Heights are from a motor frame's flat top, z rearward from its mounting face.
- Covers the power lead's connections to IP65.
- The lead, 6.5 mm across, leaves toward the shaft end, axis 6.5 high. Its rubber bush has a neck of 8.4 x 2.3 and a 9.4 mm rim inside, at z 43.6.
- Behind the rim, a crimped flange 9.2 mm square must not turn. The cover comes down over it while the lead is drawn forward, so the flange has to pass from the rear. It rides over two posts on the frame, 3.5 high, at x ±3.8 and z 45.1 to 47.9, and drops ahead of them.
- Below: plug at x -1.8, z 57.2, 1.8 high; earth screw at x 6.7, z 58.9, 5.6 across, 6.6 high.
- M2 threads at x ±8.7, z 52. They open into the frame, so the screws are set in thread locker. The gasket works at 0.8.
- The frame ends at z 63 in a seam that leaks; another cover starts at z 68.4.
- Room: 17 high. About 107 °C.
- 50,000 a year.

The leaking seam decides the layout. A cross wall, 0.9 mm thick, comes down at z 62, behind the earth screw, and presses the gasket onto the frame ahead of the seam. The shell itself runs on to z 67.5.

It is moulded in flame-retardant PBT-GF30, 24 mm wide at the foot, 20 mm at the top and 12.2 mm high, with 1.5 mm walls. A slide forms the 8 mm hole for the bush. The front wall is 2.5 mm thick at the foot and, as its face leans, about 2.1 mm at the lead's axis, which holds most of the neck. The roof lies 0.4 mm above the lead's square flange, whose corners cannot turn under it.

The two screws sit in recesses in the sides, so a short M2 screw reaches the frame. The recess walls stay 10 mm apart at the foot, and the flange can pass between them. It must cross the posts before the cover is down: on top of them it reaches 12.7 mm above the frame, and the seated roof is at 11.5 mm, so the cover must still be more than 1.2 mm up. Under each screw a foot 0.8 mm high goes through the gasket and lands on the frame, which fixes the squeeze.

The part in build123d (millimetres):

```python
"""Power cover.

The origin is at the brief's z 41, 0.8 above the frame's top; y runs to the rear, z up, and x against the brief's x.
OUTLET_Y and HOOD_Y are heights above the shaft's axis, which lies 19 below the frame's top.
"""

from build123d import *

BODY = 38
GASKET_GAP = 0.8
HOOD_Z, HOOD_L, HOOD_W, HOOD_TOP_W, HOOD_H = 41, 26.5, 24, 20, 12.2
HOOD_WALL, DAM_Z, DAM_T = 1.5, 62, 0.9  # a cross wall seals on the frame, ahead of the seam at its end
HOOD_TOP_FROM, HOOD_TOP_TO, HOOD_HEEL = 1, 17.3, 3.3
NOTCH_Z, NOTCH_X, NOTCH_R, NOTCH_FLOOR, HOOD_SCREW_X = 52, 9.2, 3.1, 3.6, 8.7
NOTCH_WALL, HOOD_FOOT_D = 1.1, 4.4
OUTLET_Y, OUTLET_WALL = 25.5, 2.5
BUSH_SEAT = 8
HOOD_Y = BODY / 2 + GASKET_GAP
M2_CLEAR = 2.3
UP = (Align.CENTER, Align.CENTER, Align.MIN)
HOOD_HOLES = [(s * HOOD_SCREW_X, NOTCH_Z - HOOD_Z) for s in (1, -1)]


def outline(points, plane=Plane.XZ):
    """A polygon as a sketch; on XZ its points are x and height, on YZ y and height."""
    with BuildSketch(plane) as sketch:
        Polygon(*points, align=None)
    return sketch.sketch


def hood_block(wall=0, front=0):
    """The power cover's outside, or with a wall its room; y runs to the rear and z up."""
    high = HOOD_H - wall
    side = lambda z: HOOD_W / 2 - wall - z * (HOOD_W - HOOD_TOP_W) / 2 / HOOD_H
    nose = [(front, 0), (front + 0.15, high)] if wall else [(0, 0), (HOOD_TOP_FROM, high)]
    with BuildPart() as block:
        extrude(outline([*nose, (HOOD_TOP_TO - 0.4 * wall, high), (HOOD_L - wall - 0.1, HOOD_HEEL - 0.4 * wall), (HOOD_L - wall, 0)], Plane.YZ), HOOD_W, both=True)
        extrude(outline([(side(0), 0), (side(HOOD_H + 1), HOOD_H + 1), (-side(HOOD_H + 1), HOOD_H + 1), (-side(0), 0)]), 2 * HOOD_L, both=True, mode=Mode.INTERSECT)
        fillet([e for e in block.edges() if e.center().Z > 0.1], 0.5)
    return block.part


def notch_outline(radius):
    with BuildSketch() as notches:
        with Locations(*[(s * (NOTCH_X + 5), NOTCH_Z - HOOD_Z) for s in (1, -1)]):
            SlotCenterToCenter(10, 2 * radius)
    return notches.sketch


def hood_room():
    with BuildPart() as room:
        add(hood_block(HOOD_WALL, OUTLET_WALL))
        extrude(notch_outline(NOTCH_R + NOTCH_WALL), HOOD_H, taper=-1, mode=Mode.SUBTRACT)
        with BuildSketch():
            with Locations((0, DAM_Z - HOOD_Z)):
                Rectangle(HOOD_W, DAM_T, align=(Align.CENTER, Align.MIN))
        extrude(amount=HOOD_H, taper=-0.6, mode=Mode.SUBTRACT)
    return room.part


with BuildPart() as hood:
    add(hood_block())
    add(hood_room(), mode=Mode.SUBTRACT)
    extrude(Pos(0, 0, NOTCH_FLOOR) * notch_outline(NOTCH_R), HOOD_H, taper=-1, mode=Mode.SUBTRACT)
    with Locations(*[(x, y, -GASKET_GAP) for x, y in HOOD_HOLES]):
        Cylinder(HOOD_FOOT_D / 2, GASKET_GAP, align=UP)  # stands on the frame, through the gasket
        Cylinder(M2_CLEAR / 2, NOTCH_FLOOR + GASKET_GAP, align=UP, mode=Mode.SUBTRACT)
    with BuildSketch(Plane.XZ):
        with Locations((0, OUTLET_Y - HOOD_Y)):
            Circle(BUSH_SEAT / 2)
    extrude(amount=-OUTLET_WALL - 0.5, mode=Mode.SUBTRACT)

result = hood.part
```
